Design the insulating body of a three-fuse block on a transformer's front. Fitters also lift the 6.6 kg unit by it.

x is from the centre line, y from the core's middle toward the terminals, z from the core's front.

Underneath lie a base and plate, 54.4 mm wide, y -30.2 to 41.7, with seats up to z 20.2 for 0.8 mm brass strips. A rivet head, 3.5 mm wide, stands 1.2 mm above its strip at x 6.5, y 28. The base has a barb each side at y 0.5, 1.1 mm proud, underside at z 2.5. Lifting can load one with 65 x 65/57 = 74 N. The plate has a barb above each, 0.9 mm proud and 6.7 mm wide, underside at z 12.5, that must catch in the body too.

Fuses, 10.3 x 38.1 mm, lie at z 34.5, x 0 and ±19.5, in clips at y -9.7 and 16.5. The outer two have a 6.4 x 2.6 mm tip toward -y; tipless ones must not connect there. A sprung steel leaf behind each needs an insulated seat.

Terminal clamps, 9.6 mm wide, sit at x ±6.5 and ±19.5, y 34.6; jumper contacts at the same x, y -22.8. Jumpers are 19 x 14 x 1 mm; one spare travels along.

Yearly: 20,000.

Lifting decides the material. Each side wall has a latch between two slits that springs 0.8 mm over the base's barb. Over 14.3 mm of free length that strains 1.5 x 2 x 0.8/14.3² = 1.2%, which moulded PA6-GF30 tolerates. The latch window narrows to 3.7 mm at the bottom, so the band that carries the load has a short span. At worst the barb overlaps 0.4 mm over 3.4 mm: 74/(0.4 x 3.4) = 54 MPa, to be tested.

In the outer bays two shoulders leave a 7.2 mm slot for the fuse's tip. Shoulders and rear ribs are 36.5 mm apart: 35.5 mm of fuse body drops in, a tipless 38.1 mm fuse lands on them. Between the ribs is the leaf's socket.

A notch across the bays lets a fuse puller grip the fuses; 12.5 mm long, with 9.6 mm between fuse bodies, it is too tight for most fingers. A ring under each fuse stops a hard push after 0.35 mm.

Walls part the terminals. The jumper lies flush in a 6 mm deep trough, and crush ribs grip the spare in a front slot.

The model, in FreeCAD:

```python
"""Housing."""

import math

import FreeCAD as App
import Part
from FreeCAD import Vector

DRAFT = 0.5
PLAY = 0.2
SLACK = 0.3
SIDES = (-1, 1)
BLOCK_W, BLOCK_Y, BLOCK_H, WALL, EDGE_R, NOSE_R = 59, (-32.5, 44), 47, 2, 1, 1.5
PITCH = 13
POLE_X = [PITCH * k for k in (-1.5, -0.5, 0.5, 1.5)]  # terminals H1 X1 X2 H4, contacts A B C D
OUTER_X = POLE_X[::3]
PARTITION_X = (-PITCH, 0, PITCH)
FUSE_X = (*OUTER_X, 0)
STEP_Y, STEP_Z, STALL_W = 28.5, 30, 10.6
CEILING, FLOOR, NOTCH_Y = 21, 24.5, (-4, 8.5)
BAY_Y, BAY_W, MID_BAY_W, WAIST_Y, WAIST_W = (-17.4, 26), 15.6, 19, (-6, 12.5), 12.6
SHOULDER_Y, TIP_SLOT_W = -14.5, 7.2  # only the reduced tip of a Class CC fuse passes the shoulders
BACKSTOP_X, BACKSTOP_Y, BACKSTOP_Z, BACKSTOP_T = 3.5, 22, 43, 1.6  # these ribs keep a plain fuse off the rear clip
SOCKET_Z = (22.6, 31.5)  # the end spring's seat between the ribs
RING_D, RING_BORE, RING_H = 8, 5, 4.7  # a ring in each bay stops the fuse just past its seat
JUMPER_Y, TROUGH_W, TROUGH_L = -22.8, 46, 5
RECESS_W, RECESS_Y, RECESS_Z, SPARE_Y, SPARE_SINK = 25.5, -27, 37.5, -29.3, 3
DIMPLE_X, DIMPLE_D, DIMPLE_DEPTH = 24.5, 2, 1
CHAMBER_W, CHAMBER_L, PARTITION_T, THIN_WALL = 9.3, 9, 1.4, 1.2
LATCH_Y, LATCH_Z, WINDOW_W = 0.5, 2.2, (3.7, 8)
SLIT_AT, SLIT_H, SLIT_W = 8.8, 16.5, (4.2, 1.6)
LEDGE = 0.6
INSET = WALL + 0.3
BASE_W, BASE_H, PLATE_T = BLOCK_W - 2 * INSET, 12.5, 2
PLATE_Y, PLATE_TOP = (BLOCK_Y[0] + INSET, BLOCK_Y[1] - INSET), BASE_H + PLATE_T
STRIP_W = 6
RIVET_HEAD = (3.5, 1.2, 0.1)
RETURN_RIVET_Y = 28
CONTACT_W = 6
JUMPER_T = 1
JUMPER_W = PITCH + CONTACT_W
BRIDGE_H = 6
CRUSH = 0.1
TOE_Y = BACKSTOP_Y + THIN_WALL
RETURN_RIVET = (POLE_X[2], RETURN_RIVET_Y)


def about(middle, length):
    return middle - length / 2, middle + length / 2


def frustum(centre, start, end, height):
    """A block from one centred rectangle to another, upward or, with a negative height, downward."""
    (w0, l0), (w1, l1) = start, end
    block = Part.makeWedge(-w0 / 2, 0, -l0 / 2, -l1 / 2, -w1 / 2,
                           w0 / 2, abs(height), l0 / 2, l1 / 2, w1 / 2)
    block.Placement = App.Placement(centre, App.Rotation(Vector(1, 0, 0), 90 if height > 0 else -90))
    return block


def drafted(width, ys, z0, z1, xs=(0,)):
    """Blocks at each x, full size at z0 and drafted toward z1: ribs when added, pockets when subtracted."""
    length = ys[1] - ys[0]
    shrink = 2 * abs(z1 - z0) * lean
    return Part.makeCompound([frustum(Vector(x, sum(ys) / 2, z0), (width, length),
                                      (width - shrink, length - shrink), z1 - z0) for x in xs])


def window_width(z):
    """The width of a latch's V-shaped window at a height."""
    return WINDOW_W[0] + (WINDOW_W[1] - WINDOW_W[0]) * (z - LATCH_Z) / (FLOOR - LATCH_Z)


def side_openings(y, zs, widths):
    """A tapered opening through both side walls, from its narrow to its wide end."""
    start, end = [(2 * depth, width) for width, depth in zip(widths, (WALL + 0.5, WALL + 1))]
    return Part.makeCompound([frustum(Vector(s * BLOCK_W / 2, y, zs[0]), start, end, zs[1] - zs[0]) for s in SIDES])


def housing_underside():
    """The rooms that open downward: skirt, contact chambers and latch slits."""
    front, back = about(JUMPER_Y, CHAMBER_L)
    corner_w = BASE_W / 2 - PITCH - PARTITION_T / 2
    corner_x = [s * (BASE_W - corner_w) / 2 for s in SIDES]
    chamber_x = [s * (PARTITION_T + CHAMBER_W) / 2 for s in SIDES]
    bay_wall = (MID_BAY_W / 2 + OUTER_X[1] - BAY_W / 2) / 2
    roof = BLOCK_H - BRIDGE_H - WALL
    rooms = drafted(BLOCK_W - 2 * WALL, (BLOCK_Y[0] + WALL, BLOCK_Y[1] - WALL), 0, CEILING)
    # walls down to the carrier plate; they shut the secondary's conductors off from the primary's all round
    for width, ys, xs in ((PITCH - STALL_W, (BAY_Y[1], BLOCK_Y[1]), [0]),
                          (PITCH - STALL_W, (BACKSTOP_Y, BLOCK_Y[1]), PARTITION_X[::2]),
                          (PITCH - bay_wall, (BACKSTOP_Y, BACKSTOP_Y + PARTITION_T), [s * (PITCH + bay_wall) / 2 for s in SIDES]),
                          (PARTITION_T, (back, BACKSTOP_Y + PARTITION_T), [s * bay_wall for s in SIDES]),
                          (2 * PITCH, (back, back + PARTITION_T), [0]),
                          (PARTITION_T, (BLOCK_Y[0], back + PARTITION_T), PARTITION_X)):
        rooms = rooms.cut(drafted(width, ys, CEILING, PLATE_TOP, xs))
    rooms = rooms.fuse(drafted(RIVET_HEAD[0] + 2 * SLACK, about(RETURN_RIVET_Y, STRIP_W),
                               CEILING, CEILING + RIVET_HEAD[1] + SLACK, RETURN_RIVET[:1]))
    rooms = rooms.fuse(drafted(CHAMBER_W, (front, back), CEILING, roof, chamber_x))  # their outer walls hold the strips under contacts B and C down
    rooms = rooms.cut(drafted(RECESS_W, (BLOCK_Y[0], RECESS_Y + THIN_WALL), BLOCK_H, RECESS_Z - THIN_WALL))
    rooms = rooms.fuse(drafted(corner_w, (PLATE_Y[0], back), CEILING, BLOCK_H - WALL, corner_x))
    rooms = rooms.cut(drafted(TROUGH_W + 2 * WALL, (RECESS_Y, 0), BLOCK_H, roof))
    spare_room = drafted(2 * PITCH - PARTITION_T, (PLATE_Y[0], front - THIN_WALL), CEILING, RECESS_Z - SPARE_SINK - THIN_WALL)
    rooms = rooms.fuse(spare_room.cut(drafted(PARTITION_T + 2 * PLAY, (BLOCK_Y[0], front), BLOCK_H, 0)))
    for s in SIDES:
        rooms = rooms.fuse(side_openings(LATCH_Y + s * SLIT_AT, (SLIT_H, 0), SLIT_W[::-1]))
    return rooms.removeSplitter()


behind, lean = BLOCK_Y[1] + WALL, math.tan(math.radians(DRAFT))

# drafted block with rounded corners
housing = drafted(BLOCK_W, BLOCK_Y, 0, BLOCK_H)
corner_x, corner_y = BLOCK_W / 2 - EDGE_R, (BLOCK_Y[0] + EDGE_R, BLOCK_Y[1] - EDGE_R)
for x, y, turn in ((corner_x, corner_y[1], 0), (-corner_x, corner_y[1], 90),
                   (-corner_x, corner_y[0], 180), (corner_x, corner_y[0], 270)):
    square = Part.makeBox(2 * EDGE_R, 2 * EDGE_R, BLOCK_H)
    rounding = Part.makeCone(EDGE_R, EDGE_R - BLOCK_H * lean, BLOCK_H, Vector(0, 0, 0), Vector(0, 0, 1), 90)
    square.Placement = rounding.Placement = App.Placement(Vector(x, y, 0), App.Rotation(Vector(0, 0, 1), turn))
    housing = housing.cut(square).fuse(rounding)
housing = housing.removeSplitter()

# the step down to the terminal stalls; the front edge and the noses of the stalls' walls are rounded
outline = [(BLOCK_Y[0], 0), (BLOCK_Y[1], 0), (BLOCK_Y[1] - STEP_Z * lean, STEP_Z), (STEP_Y + (BLOCK_H - STEP_Z) * lean, STEP_Z),
           (STEP_Y, BLOCK_H), (BLOCK_Y[0] + BLOCK_H * lean, BLOCK_H)]
side = Part.Face(Part.makePolygon([Vector(-BLOCK_W, y, z) for y, z in outline + outline[:1]]))
side = side.extrude(Vector(2 * BLOCK_W, 0, 0))
noses = [e for e in side.Edges
         if any(e.CenterOfMass.isEqual(Vector(0, y, z), 0.01) for y, z in (outline[2], outline[5]))]
housing = housing.common(side.makeFillet(NOSE_R, noses)).removeSplitter()

# notch for a fuse puller across the bays, and the stalls
housing = housing.cut(drafted(2 * BLOCK_W, NOTCH_Y, BLOCK_H, FLOOR)).removeSplitter()
notch_edges = [e for e in housing.Edges
               if any(e.CenterOfMass.isEqual(Vector(0, y, BLOCK_H), 0.01) for y in NOTCH_Y)]
housing = housing.makeFillet(EDGE_R, notch_edges)
housing = housing.cut(drafted(STALL_W + PLAY, (STEP_Y, behind), BLOCK_H, CEILING, POLE_X))

# fuse bays, open below where the clips come through
housing = housing.cut(drafted(MID_BAY_W, BAY_Y, BLOCK_H, FLOOR))
housing = housing.cut(drafted(WAIST_W, (SHOULDER_Y, BAY_Y[1]), BLOCK_H, FLOOR, OUTER_X))
housing = housing.cut(drafted(TIP_SLOT_W, BAY_Y, BLOCK_H, FLOOR, OUTER_X))
for width, front, rear, xs in ((MID_BAY_W, *BAY_Y, [0]), (BAY_W, SHOULDER_Y, BACKSTOP_Y, OUTER_X)):
    housing = housing.cut(drafted(width, (front, WAIST_Y[0]), BLOCK_H, CEILING, xs))
    housing = housing.cut(drafted(width, (WAIST_Y[1], rear), BLOCK_H, CEILING, xs))

# backstop ribs, and between them a socket that insulates the end spring
housing = housing.cut(drafted(BAY_W, (WAIST_Y[1], BAY_Y[1]), BLOCK_H, SOCKET_Z[0], OUTER_X)).removeSplitter()
housing = housing.fuse(drafted(BACKSTOP_T, (BACKSTOP_Y, BAY_Y[1] + EDGE_R), SOCKET_Z[0], BACKSTOP_Z,
                               [x + s * BACKSTOP_X for x in OUTER_X for s in SIDES]))
housing = housing.fuse(drafted(2 * BACKSTOP_X, (BACKSTOP_Y, TOE_Y), *SOCKET_Z, OUTER_X)).removeSplitter()
for x in FUSE_X:
    foot = Vector(x, sum(NOTCH_Y) / 2, FLOOR)
    ring = Part.makeCone(RING_D / 2, RING_D / 2 - RING_H * lean, RING_H, foot)
    bore = Part.makeCone(RING_BORE / 2 - RING_H * lean, RING_BORE / 2, RING_H, foot)
    housing = housing.fuse(ring.cut(bore))
housing = housing.removeSplitter()

# jumper trough, with a slot over each contact
trough_z = BLOCK_H - BRIDGE_H
housing = housing.cut(drafted(TROUGH_W, about(JUMPER_Y, TROUGH_L), BLOCK_H, trough_z))
housing = housing.cut(drafted(CONTACT_W + 2 * PLAY, about(JUMPER_Y, JUMPER_T + 2 * PLAY), trough_z, trough_z - WALL, POLE_X))

# recess, with a slot whose two crush ribs, drawn uncrushed, grip the spare jumper
seat_z = RECESS_Z - SPARE_SINK
housing = housing.cut(drafted(RECESS_W, (BLOCK_Y[0] - WALL, RECESS_Y), BLOCK_H, RECESS_Z))
slot_l, slot_w = JUMPER_W + 2 * SLACK, JUMPER_T + 2 * SLACK
slot = Part.makeBox(slot_l, slot_w, SPARE_SINK, Vector(-slot_l / 2, SPARE_Y - slot_w / 2, seat_z))
for s in SIDES:
    rib_y = SPARE_Y + s * (JUMPER_T / 2 + EDGE_R - CRUSH)
    rib = Part.makePolygon([Vector(EDGE_R, rib_y, seat_z), Vector(0, rib_y + EDGE_R, seat_z), Vector(-EDGE_R, rib_y, seat_z),
                            Vector(0, rib_y - EDGE_R, seat_z), Vector(EDGE_R, rib_y, seat_z)])
    slot = slot.cut(Part.Face(rib).extrude(Vector(0, 0, SPARE_SINK)))
housing = housing.cut(slot)
leg_w = CONTACT_W + 2 * SLACK
for s in SIDES:
    corner = Vector(s * PITCH / 2 - leg_w / 2, SPARE_Y - slot_w / 2, seat_z - THIN_WALL)
    housing = housing.cut(Part.makeBox(leg_w, slot_w, THIN_WALL, corner))
for s in SIDES:
    housing = housing.cut(Part.makeCylinder(DIMPLE_D / 2, DIMPLE_DEPTH, Vector(s * DIMPLE_X, SPARE_Y, BLOCK_H - DIMPLE_DEPTH)))

# latch windows, with ledges for the carrier plate's barbs
ledge_z = BASE_H - SLACK
housing = housing.cut(side_openings(LATCH_Y, (LATCH_Z, ledge_z), (WINDOW_W[0], window_width(ledge_z))))
housing = housing.cut(side_openings(LATCH_Y, (ledge_z, FLOOR), (window_width(BASE_H) + 2 * LEDGE, WINDOW_W[1])))
housing = housing.removeSplitter().cut(housing_underside())

result = housing.removeSplitter()
Part.show(result)
```
